- Lets a clock's timer dial turn one way only, in ten-minute steps, and points to the set time.
- Datum: the dial's axle, clock upright.
- The rim has 144 saw teeth, root radius 21 mm, 0.45 mm high, on a band 3 mm wide next to the dial's outer face. Their steep sides face down at the front, so the front of the dial may only move up. The time marks lie beside the band, and are read at the front at axle height.
- Mounts on a steel flange whose front face is 27 mm ahead and begins 11.5 mm below the axle. M3 thread 15.5 mm below and 2 mm peg 22 mm below, both 1 mm in from the dial's outer face.
- The blocked way must hold 320 mN m on the dial. The free way should add little drag.
- One a clock, 50,000 a year.

One strip can do all three jobs if it bends easily but is loaded endways when blocked. It lies flat on the flange, then slants 30 degrees back to the teeth and meets them at axle height, where its tip also serves as the index.

The blocked torque gives 320/21 = 15 N at the rim, or 18 N along the slanted strut. That strut is 11.9 mm long, 3 mm wide and 0.2 mm thick. Taken as pinned at both ends, it buckles at π² x 190,000 x 0.002/11.9² = 26 N. Bronze, with little more than half the stiffness, would fold. So I press it from stainless spring steel 301.

In the free direction it is a soft leaf: about 0.4 N on the teeth, and 0.5 N/mm as it rides over them. A strip made to its fitted shape would end 0.02 mm short of the teeth: it would not press on them, and could miss a tooth. So the model has the free shape, which slants 35 degrees, with the knee and the strut's length of the fitted one. That sets the tip 11.9 x (sin 35° - sin 30°) = 0.9 mm further back, and gives the 0.4 N. The step from CLICK_SLANT, the fitted slant, to FREE_SLANT sets this force; CLICK_SLANT also moves the knee. So to change the force alone, change FREE_SLANT. The foot is 7 mm wide. One hole takes the screw and one the peg, so the tip cannot swing off its band.

The model, in CadQuery:

```python
"""Dial click. Its tip lies on the dial's teeth, beside the time marks, and is their index. As a strut it stops the dial from turning backward.

It is drawn free, so its tip reaches 0.9 mm further back than the teeth let it when fitted.
It has its place in a clock that lies on its top: the front is +x, and the clock's own "up" is -z.
The dial's axle runs along y through AXLE, which is (x, z); the dial's outer face is at y = DIAL_Y + DIAL_L."""

from math import cos, radians, sin, tan
import cadquery as cq

KNOB_Y = 31
MODULE = 0.6
DIAL_PINION = 18
AXLE = (78, 32)
PEG_D = 2
FRAME_FRONT = 105
STRIP = 0.2
STRIP_R = 0.8
DIAL_Y = KNOB_Y + MODULE * DIAL_PINION / 2
DIAL_L = 12
CLICK_R = 21
CLICK_W = 3
CLICK_SLANT = 30  # as fitted
FREE_SLANT = 35
CLICK_SCREW, CLICK_PEG = [(DIAL_Y + DIAL_L - 1, z) for z in (47.5, 54)]

x, tip_x, tip_z, (y, z) = FRAME_FRONT + STRIP / 2, AXLE[0] + CLICK_R + 0.17, AXLE[1] + 0.08, CLICK_SCREW
knee = tip_z + (x - tip_x) / tan(radians(CLICK_SLANT))

# The free strut has the knee and the length of the fitted one, but slants further back, so that it presses on the teeth
strut = (x - tip_x) / sin(radians(CLICK_SLANT))
slant = radians(FREE_SLANT)
tip_x, tip_z = x - strut * sin(slant), knee - strut * cos(slant)

# Half the sheet to each side of its middle line
half = STRIP / 2
dx, dz = half * cos(slant), half * sin(slant)
miter = half * tan(slant / 2)
inner = (x - half, knee + miter)
outer = (x + half, knee - miter)

strip = (
    cq.Workplane("XZ", origin=(0, y + CLICK_W / 2, 0))
    .polyline([
        (x - half, z),
        inner,
        (tip_x - dx, tip_z + dz),
        (tip_x + dx, tip_z - dz),
        outer,
        (x + half, z),
    ])
    .close()
    .extrude(CLICK_W)
    .edges(cq.selectors.NearestToPointSelector((inner[0], y, inner[1])))
    .fillet(STRIP_R)
    .edges(cq.selectors.NearestToPointSelector((outer[0], y, outer[1])))
    .fillet(STRIP_R + STRIP)
)

bottom, top = z - 4, CLICK_PEG[1] + 3
pad = (
    cq.Workplane("YZ", origin=(FRAME_FRONT, 0, 0))
    .center(y, (bottom + top) / 2)
    .rect(7, top - bottom)
    .extrude(STRIP)
    .edges("|X")
    .fillet(1)
)

click = (
    strip.union(pad)
    .copyWorkplane(cq.Workplane("YZ", origin=(FRAME_FRONT + STRIP, 0, 0)))
    .pushPoints([CLICK_SCREW])
    .hole(3.1)
    .pushPoints([CLICK_PEG])
    .hole(PEG_D + 0.1)
)

result = click
```
